- Job: the cross member of a stretcher's frame at the foot end of its tracks. It joins the two undriven wheels and takes the tow pull.
- Datum: the machine's middle plane; everything is symmetrical about it.
- Two frame links, 20 mm square, meet it between 125 and 145 mm from the datum.
- A wheel spindle closes each end, with its collar starting at 145 mm.
- Each wheel loads its spindle at 238 mm: 2,100 N in a 3 g bump, weight and track pull together.
- A tow lug at the datum pulls square to the axle with 1,000 N.
- It works in mud and wet snow.
- 60 a year.

The wheels overhang, so they bend the whole length between the links equally: 2,100 N x (238 - 135) mm = 216 N m. The tow pull adds 1,000 x 270 / 4 = 68 N m at most.

A plain S355 tube, 35 x 2 mm, has a section modulus of 1,619 mm³. The bump gives 134 MPa and towing 42 MPa, well below 355. A 28 x 1.5 tube would see 275 MPa from the bump alone, beside welds.

It is sawn square to 290 mm, so that its ends are flush with the links' outer faces and meet the spindle collars. With both ends welded shut, hot air would blow through the last seam. One 3 mm hole, 100 mm from the middle, lets it out. Left open, it would also let wet snow into the unpainted bore, and the 2 mm wall would rust unseen. So it is filled with silicone sealant once the frame is welded and painted, and the bore is dry: neutral-cure, since the acetic kind attacks steel, and after the paint, which wouldn't stick to it.

The part in CadQuery (millimetres):

```python
"""Idler axle."""

import cadquery as cq

LONG_TUBE = (20, 2.5, 3)
LAYER = LONG_TUBE[0]
INNER_Y = 125
COLLAR_Y = INNER_Y + LAYER
AXLE_D = 35
AXLE_WALL = 2
VENT_D, VENT_AT = 3, 100  # lets the air out of a tube that is welded shut; filled with sealant after painting
d = AXLE_D
wall = AXLE_WALL
vents = [VENT_AT]

tube = (
    cq.Workplane("XY")
    .circle(d / 2)
    .circle(d / 2 - wall)
    .extrude(COLLAR_Y, both=True)
)
vent_holes = (
    cq.Workplane("YZ")
    .pushPoints([(0, z) for z in vents])
    .circle(VENT_D / 2)
    .extrude(-d)
)

result = tube.cut(vent_holes)
```
